A cage full of greeting cards turns by hand on a painted steel post, and this part is its bearing. Heights are from the top face of the fixed collar that it stands on.

- Post: 25.54 mm over the paint.
- Collar: 31.75 mm outside, 26.35 mm bore, painted.
- Cage hub: a tube standing over the post with its foot at 1.5 mm, 31.75 mm outside, 28.75 mm bore and 34.5 mm long. The bore is bare and as drawn, so its size scatters. Your part goes into its foot and must stay there when the cage is lifted.

The cage presses down with 93 N. It must turn with less than 5 N at a corner 165 mm from the axis, dry, and no steel may rub on paint. Quantity: 40,000 a year, four to a rack.

Acetal runs dry on paint, and 40,000 a year justifies a mould. The bush has a 1.5 mm flange as wide as the collar, which carries the weight, and a sleeve that takes the side load, 16 mm long in all. Friction is 93 N x 0.2 x 14.7 mm = 0.27 N m, under 2 N at the corner.

A plain press fit would be loose in one hub and too tight in the next. So the sleeve is 0.2 mm smaller than the hub's bore, and eight ribs, 1 mm in diameter and 6 mm long, stand 0.3 mm over it on diameter. They crush to suit each tube.

The bore is 26.2 mm at its top, for 0.66 mm of play on the post before pressing, and opens toward the flange as draft. The outside tapers the same way, so the wall stays close to 1 mm throughout. A 0.4 mm chamfer leads the post in.

CAD program (FreeCAD, mm):

```python
"""Hub bush. The cage's bearing: its bore runs on the pole and its flange on the collar."""

import FreeCAD as App
import Part
from FreeCAD import Vector

SLEEVE_D = 31.75
HUB_WALL = 1.5
BUSH_BORE, BUSH_LENGTH, BUSH_FLANGE, BUSH_LEAD, BUSH_TAPER = 26.2, 16, 1.5, 0.4, 0.15
RIBS, RIB_D, RIB_LENGTH, RIB_PRESS, RIB_ROOM = 8, 1, 6, 0.3, 0.2  # crush ribs hold the bush in the hub
HUB_BORE = SLEEVE_D - 2 * HUB_WALL

bore, outside = BUSH_BORE / 2, (HUB_BORE - RIB_ROOM) / 2

straight = RIB_LENGTH - BUSH_LEAD
rib = Part.makeCylinder(RIB_D / 2, straight).fuse(
    Part.makeCone(RIB_D / 2, RIB_D / 2 - BUSH_LEAD, BUSH_LEAD, Vector(0, 0, straight))
)
rib.translate(Vector((HUB_BORE + RIB_PRESS - RIB_D) / 2, 0, BUSH_FLANGE))
ribs = [rib.rotated(Vector(0, 0, 0), Vector(0, 0, 1), i * 360 / RIBS) for i in range(RIBS)]

profile = [
    (bore + BUSH_TAPER + BUSH_LEAD, 0), (SLEEVE_D / 2, 0), (SLEEVE_D / 2, BUSH_FLANGE), (outside, BUSH_FLANGE),
    (outside - BUSH_TAPER, BUSH_LENGTH), (bore, BUSH_LENGTH),
    (bore + BUSH_TAPER * (1 - BUSH_LEAD / BUSH_LENGTH), BUSH_LEAD),
]
wire = Part.makePolygon([Vector(r, 0, z) for r, z in profile + profile[:1]])
bush = Part.Face(wire).revolve(Vector(0, 0, 0), Vector(0, 0, 1), 360)
bush = bush.multiFuse(ribs).removeSplitter()

result = bush
Part.show(result)
```
